- 200 a year of a clear cover for a moving camera under a drone's belly.
- Datum: the belly's inner face, directly above the point where the camera's two axes cross; y aft.
- The belly is 1 thick, with a round-ended opening 84 wide and 102 long, centred at y = 9.
- A floor lies 2 above the belly's inner face.
- The camera turns within a ball of 30 radius, centred 12 below the datum.
- Its arm turns within 30 of the roll axis, back to y = 32. A fixed bracket, 12 in radius about that axis, reaches y = 48.
- The camera looks from straight down to level ahead, and 45 degrees to each side.
- Flat ground is 67 below the datum at landing.
- Rain, snow, condensation, -20 to 40 C.

The window must be clear, stand a knock in the cold and follow a moving lens. I form it from 2 mm polycarbonate sheet over a dome. Dome and skirt have about 14,500 mm² of surface, drawn from some 6,800 mm² of flat sheet, so the wall thins to about 1 mm on average, and to less at the skirt.

A sphere near the camera's axes keeps the view close to square through the wall. Its inner radius is 40 mm and its centre lies 5.4 mm below the belly's inner face, which leaves 3.4 mm around the camera's ball. The arm and bracket sit further aft, so I stretch the dome by 18 mm that way instead of making all of it bigger. The lowest point is 46.4 mm down, 20 mm clear of the ground.

A short skirt with 4 degrees of draft lets the part off the form. The flange, 96 × 114 mm overall, laps the opening by 6 mm for glue. It stays thicker than the dome in forming and would fill the 2 mm gap under the floor, so it is skimmed to 1 mm afterwards. A 2 mm drain sits at the bottom, 18 mm behind the axes and out of the forward view.

The part in CadQuery (millimetres):

```python
"""Camera window, drawn upside down: z points down and y aft, from an origin in the flange's upper face, about 1.1 above the belly's inner face."""

import math
import cadquery as cq

WINDOW_R, WINDOW_L, WINDOW_T, WINDOW_FLANGE, WINDOW_DRAIN = 40, 18, 1, 8, 2
WINDOW_DROP, WINDOW_DRAFT = 6.5, 4  # of the dome's centre under its flange, and of the skirt between them


def sin(degrees):
    return math.sin(math.radians(degrees))


def cos(degrees):
    return math.cos(math.radians(degrees))


def tan(degrees):
    return math.tan(math.radians(degrees))


def window_dome(radius):
    foot = -1 if radius == WINDOW_R else 0
    tangent = (radius * cos(WINDOW_DRAFT), WINDOW_DROP + radius * sin(WINDOW_DRAFT))
    middle = (radius * cos(45), WINDOW_DROP + radius * sin(45))
    half = (
        cq.Workplane("XZ")
        .moveTo(0, foot)
        .lineTo(tangent[0] + (tangent[1] - foot) * tan(WINDOW_DRAFT), foot)
        .lineTo(*tangent)
        .threePointArc(middle, (0, WINDOW_DROP + radius))
        .close()
    )
    side = half.extrude(-WINDOW_L)
    end = half.toPending().revolve(180, (0, 0, 0), (0, -1, 0))
    return (
        side.union(side.mirror("YZ"))
        .union(end)
        .union(end.mirror("XZ", (0, WINDOW_L / 2, 0)))
    )


window = (
    cq.Workplane("XY")
    .moveTo(0, WINDOW_L / 2)
    .slot2D(WINDOW_L + 2 * (WINDOW_R + WINDOW_FLANGE), 2 * (WINDOW_R + WINDOW_FLANGE), 90)
    .extrude(WINDOW_T)
    .union(window_dome(WINDOW_R + WINDOW_T))
    .cut(window_dome(WINDOW_R))
)
drain = (
    cq.Workplane("XY")
    .moveTo(0, WINDOW_L)
    .circle(WINDOW_DRAIN / 2)
    .extrude(WINDOW_DROP + WINDOW_R + 2 * WINDOW_T)
)

result = window.cut(drain)  # drain, behind the camera's view
```
